The arm head carries a show figure's 8 kg arm. One shape serves both arms; six a year.

Datum: the shoulder pivot, arm hanging; x outward, y to the rear, z up.
- Pivot: a 10 mm pin along y, between bush flanges 30.2 mm apart. The arm lifts 0 to 90 degrees outward.
- Cylinder: 3,387 N on a 10 mm pin, shank 30 mm, at x = -21.5, z = -26.5. Its eye is 22 mm across, 11.8 mm wide. It arrives from inboard; at 90 degrees its rod, 12 mm thick, lies beside the pivot.
- Rotary drive, 58 mm across, bolted up against z = -76: boss 39 x 2 mm, four M4 screws on a 49 mm circle, 8 mm deep.
- Angle sensor above the drive: 16 mm across, its back 13 mm above that face, ears on a ledge at 8.5 mm, M2 screws 22 mm apart, lead leaving along x.
- Line ties: M3 in the rim, 33 degrees either side of x, z = -58.

Another drive adds 76 N m about x.

Everything hangs on the neck between pivot and drive. The cylinder's greatest moment is 3,387 N x 34.1 mm = 115 N m. On a neck of 26 x 30 mm that gives 34 MPa, and the 76 N m about x add 20 MPa. 7075-T6 takes this easily and keeps the arm light.

The hub is 30 mm wide. A 12 mm slot divides the cylinder's lever into two 9 mm lugs. I run the slot on upward past the hub, because the rod swings into that place when the arm is raised. It leaves 4.5 mm of metal beside the pivot hole. A slot of 12 mm all the way up would be no wider than the rod, which would have no clearance between the lugs from about 75 degrees up and would rub. So the slot opens to 13 mm above the eye, with its full width from z = -12 up: that gives the rod 0.5 mm a side and leaves the lugs 8.5 mm thick there, and the eye below keeps its 12 mm.

The lower end is a 58 mm flange, 22 mm thick. A stepped pocket in it centres the drive's boss, clears the shaft's end and seats the sensor. A 5 mm groove leads the cable out and drains the pocket. Both line-tie threads are present, so either arm can use the piece.

At six a year it is milled from solid and anodised, with a 7 mm radius at the neck's foot.

The model, in CadQuery:

```python
"""Arm head."""

import math
import cadquery as cq

PITCH = {2: 0.4, 3: 0.5, 4: 0.7}
SLOT_RADIUS = 3.3
LEAD_IN = 0.3
RAM_ROD, RAM_PIN, RAM_EYE, RAM_WIDTH = 12, 10, 11, 12
VANE_OUTSIDE, VANE_BOSS, VANE_CIRCLE, VANE_BOLT = 58, 39, 49, 4
VANE_LENGTH = 2 * 19 + 34
VANE_BOLT_LENGTH = 80
BOSS = 2
SENSOR_D = 16
SENSOR_DEPTH = 13
SENSOR_LEAD = 7
SENSOR_LEDGE = 8.5
SENSOR_SCREWS = (-11, 11)
ARM_HALF = 15
OUTWARD_LEVER = (-21.5, -26.5)
ARM_FLANGE = (-54, -76)


def lobes(plane, *circles):
    """The outline of a belt that runs anticlockwise round circles (u, v, radius); it passes a negative radius on the other side."""
    lines = []
    for (u0, v0, r0), (u1, v1, r1) in zip(circles, circles[1:] + circles[:1]):
        angle = math.atan2(v1 - v0, u1 - u0) - math.acos((r0 - r1) / math.hypot(u1 - u0, v1 - v0))
        c, s = math.cos(angle), math.sin(angle)
        lines.append(((u0 + c * r0, v0 + s * r0), (u1 + c * r1, v1 + s * r1), angle))
    outline = cq.Workplane(plane).moveTo(*lines[-1][1])
    for k, (u, v, r) in enumerate(circles):
        before, (end, onward, after) = lines[k - 1][2], lines[k]
        if r:
            middle = before + ((after - before) % math.tau - math.tau * (r < 0)) / 2
            outline = outline.threePointArc((u + r * math.cos(middle), v + r * math.sin(middle)), end)
        outline = outline.lineTo(*onward)
    return outline.close()


def polar(radius, angle):
    return radius * math.cos(math.radians(angle)), radius * math.sin(math.radians(angle))


def turned(*profile):
    """A solid of revolution about z from corners (radius, z)."""
    return cq.Workplane("XZ").polyline(profile).close().revolve(360, (0, 0), (0, 1))


def tap(body, points, along, d, depth):
    """Tapped holes that start at points and run along a direction."""
    pitch = PITCH[d]
    core, end = d - pitch, depth + 3 * pitch
    tool = turned((0, -0.5), (d / 2, -0.5), (d / 2, depth), (core / 2, depth), (core / 2, end), (0, end + 0.3 * core)).val()
    for p in points:
        body = body.cut(cq.Workplane(obj=tool.moved(cq.Plane(origin=p, normal=along).location)))
    return body


def rod_slot(width, floor, end):
    """A slot for the ram, open at the top, from x = -50 to end."""
    return (
        cq.Workplane("XY", origin=(-50, 0, floor))
        .box(end + 50, width, 30 - floor, centered=(False, True, False))
        .edges("|X")
        .fillet(SLOT_RADIUS)
    )


def make_arm_head():
    (top, bottom), (lx, lz) = ARM_FLANGE, OUTWARD_LEVER

    head = cq.Workplane("XY", origin=(0, 0, bottom)).circle(VANE_OUTSIDE / 2).extrude(top - bottom)
    lever = lobes("XZ", (0, 0, 15), (lx, lz, 12), (-18, top + 8, -7), (-11, top, 0), (15, top, 0)).extrude(ARM_HALF, both=True)

    # The root of the lever, with fillets of radius 7
    foot = (
        cq.Workplane("XZ")
        .moveTo(-18.5, top - 1)
        .lineTo(22.5, top - 1)
        .lineTo(22.5, top)
        .lineTo(22, top)
        .tangentArcPoint((15, top + 7), relative=False)
        .lineTo(15, top + 7.5)
        .lineTo(-11, top + 7.5)
        .lineTo(-11, top + 7)
        .tangentArcPoint((-18, top), relative=False)
        .lineTo(-18.5, top)
        .close()
        .extrude(ARM_HALF, both=True)
    )
    head = head.union(lever).union(foot)

    slot_end = lx + RAM_EYE + 1
    head = head.cut(rod_slot(RAM_WIDTH, lz - 16, slot_end))
    head = head.cut(rod_slot(RAM_ROD + 1, lz + RAM_EYE, slot_end))  # wider above the eye, where the rod of a raised arm swings in

    # Register for a vane actuator's boss, room for its circlip, and the ledge and seat of its angle sensor
    r, room = VANE_BOSS / 2, VANE_BOSS / 2 - 1.5
    pocket = turned(
        (0, 0), (r, 0), (r, BOSS + 0.5), (room, BOSS + 0.5), (room, SENSOR_LEDGE),
        (SENSOR_D / 2, SENSOR_LEDGE), (SENSOR_D / 2, SENSOR_DEPTH), (0, SENSOR_DEPTH),
    )
    head = head.cut(pocket.translate((0, 0, bottom)))
    head = tap(head, [(0, y, bottom + SENSOR_LEDGE) for y in SENSOR_SCREWS], (0, 0, 1), 2, 4.7)

    # Pin bores, with a lead-in on one side
    head = (
        head.copyWorkplane(cq.Workplane("ZX", origin=(0, ARM_HALF, 0)))
        .pushPoints([(0, 0), (lz, lx)])
        .cskHole(RAM_PIN, RAM_PIN + 2 * LEAD_IN, 90)
    )

    bolts = [(*polar(VANE_CIRCLE / 2, 45 + k * 90), bottom) for k in range(4)]
    head = tap(head, bolts, (0, 0, 1), VANE_BOLT, VANE_BOLT_LENGTH - VANE_LENGTH + 2)

    # for the angle sensor's lead; it also drains the pocket
    lead = cq.Workplane("XY", origin=(0, 0, bottom)).box(VANE_OUTSIDE, 5, SENSOR_LEAD + 2.5, centered=(False, True, False))
    head = head.cut(lead)

    for angle in (33, -33):
        head = tap(head, [(*polar(VANE_OUTSIDE / 2, angle), -58)], (*polar(-1, angle), 0), 3, 6.6)
    return head


result = make_arm_head()
```
